The part is a fixed stub axle for a road wheel on a tracked carrier. It hangs from a suspension crank on one side only.

Take the wheel's mid-plane as zero, outward positive. Two 17 x 35 x 10 ball bearings have their outer end faces at -45 and +45. They slide on the axle and need 0.4 end float. A 20 x 35 x 5 lip seal sits from -51 to -46. The crank's outer face is at -68; it is 12 thick, with a reamed 13 hole. The hull's wall follows at -98. At the outer end the hub cover leaves a space 28 across, up to +63.8.

When the machine straddles a ridge the wheel carries 1.2 kN. Water and sludge reach the inner end. Plan for 240 a year.

A wheel hung from one side bends its axle most at the crank: 1.2 kN x 68 mm = 82 Nm. There the axle has a 24 mm collar that an M12 nut pulls against the crank. With 25 kN of preload the joint stays closed up to about 97 Nm, and the 9.4 mm thread relief sees 360 MPa.

That calls for stainless 420, quenched and tempered to a yield of 600 MPa, which also bears the wet. It is turned from bar. That alone would leave the seal's land too soft, at about 25 HRC: sludge under the lip would wear a groove in it and let water through to the bearings. So the 20 mm land is induction hardened to at least 45 HRC, then plunge ground to Ra 0.2 to 0.8, which leaves no spiral marks to carry water past the lip. The seal ends 2 mm short of the collar, and that leaves room for the corner of the grinding wheel.

From the collar to the bearings the diameters only step down, so seal and bearings slide on from one end: 20 mm for the seal, 16.99 for the bearings. Bending at the bearing shoulder is 54 Nm, or 112 MPa. The outer shoulder lies at +45.4, and the washer seats on it, not on the bearing, which leaves the 0.4 mm float however hard the nut is turned. Two flats, 21 mm apart, hold the axle against a spanner.

CAD program (CadQuery, mm):

```python
"""Wheel axle."""

import math
import cadquery as cq

SIDES = (-1, 1)
TRACK_Y = 424
WHEEL_BEARING = (17, 35, 10)
CUP_SEAT = 35
WHEEL_SEAL, SEAL_LAND_L = (20, 35, 5), 8  # the land is induction hardened to at least 45 HRC, then plunge ground to Ra 0.2 to 0.8
BEARING_END = CUP_SEAT + WHEEL_BEARING[2]
AXLE_COLLAR_D, AXLE_FLATS, AXLE_THREAD_L, WHEEL_FLOAT = 24, 21, 17.5, 0.4
NUT_SEAT = BEARING_END + WHEEL_FLOAT
WASHER_SHANK = 1.5
STUD_RELIEF = 3
CRANK_Y = 344
CRANK_T = 12
CRANK_HOLES = {12: 13, 16: 17}
CRANK_STUD_L = 15


def half_section(*corners):
    """Half section of a turned piece from its corners: (diameter, z), or (diameter, z, chamfer)."""
    spots, points = [cq.Vector(c[0] / 2, c[1]) for c in corners], []
    for k, (spot, corner) in enumerate(zip(spots, corners)):
        beside = (spots[k - 1], spots[(k + 1) % len(spots)])
        points += [spot + (other - spot).normalized() * corner[2] for other in beside] if len(corner) > 2 else [spot]
    return cq.Workplane("XZ").polyline([(p.x, p.y) for p in points]).close()


def stud(d, shoulder, length):
    """Corners of a threaded end with its relief, from the shoulder's root to the axis; length is signed."""
    relief, way = {12: 9.4, 16: 13}[d], math.copysign(1, length)
    return [(relief, shoulder), (relief, shoulder + way * STUD_RELIEF), (d, shoulder + way * STUD_RELIEF), (d, shoulder + length, 1.2), (0, shoulder + length)]


def shank_and_stud(shoulder, shank_l, length, size=12):
    """Corners from a shoulder over a shank that fits a crank or centres a washer, and the stud for its nut, to the axis; length is signed."""
    d, end = CRANK_HOLES[size] - 0.04, shoulder + math.copysign(shank_l, length)
    return [(d, shoulder), (d, end), *stud(size, end, shoulder + length - end)]


def through_crank(shoulder, way, size=12):
    return shank_and_stud(shoulder, CRANK_T - STUD_RELIEF, way * (CRANK_T + CRANK_STUD_L), size)


COLLAR_END = -BEARING_END - SEAL_LAND_L
CRANK_FACE = CRANK_Y + CRANK_T - TRACK_Y
FLATS_FROM = COLLAR_END - 11
tail = [*through_crank(CRANK_FACE, -1)[::-1], (AXLE_COLLAR_D, CRANK_FACE)]

bore = WHEEL_BEARING[0] - 0.01
shaft = half_section(
    *tail,
    (AXLE_COLLAR_D, COLLAR_END, 0.5),
    (WHEEL_SEAL[0], COLLAR_END),
    (WHEEL_SEAL[0], -BEARING_END, 0.5),
    (bore, -BEARING_END),
    (bore, NUT_SEAT, 0.5),
    *shank_and_stud(NUT_SEAT, WASHER_SHANK, AXLE_THREAD_L),
).revolve(360, (0, 0, 0), (0, 1, 0))

flats = (
    cq.Workplane("XY", origin=(0, 0, FLATS_FROM))
    .pushPoints([(way * (AXLE_FLATS / 2 + 5), 0) for way in SIDES])
    .rect(10, AXLE_COLLAR_D)
    .extrude(-BEARING_END - FLATS_FROM)
)

result = shaft.cut(flats)
```
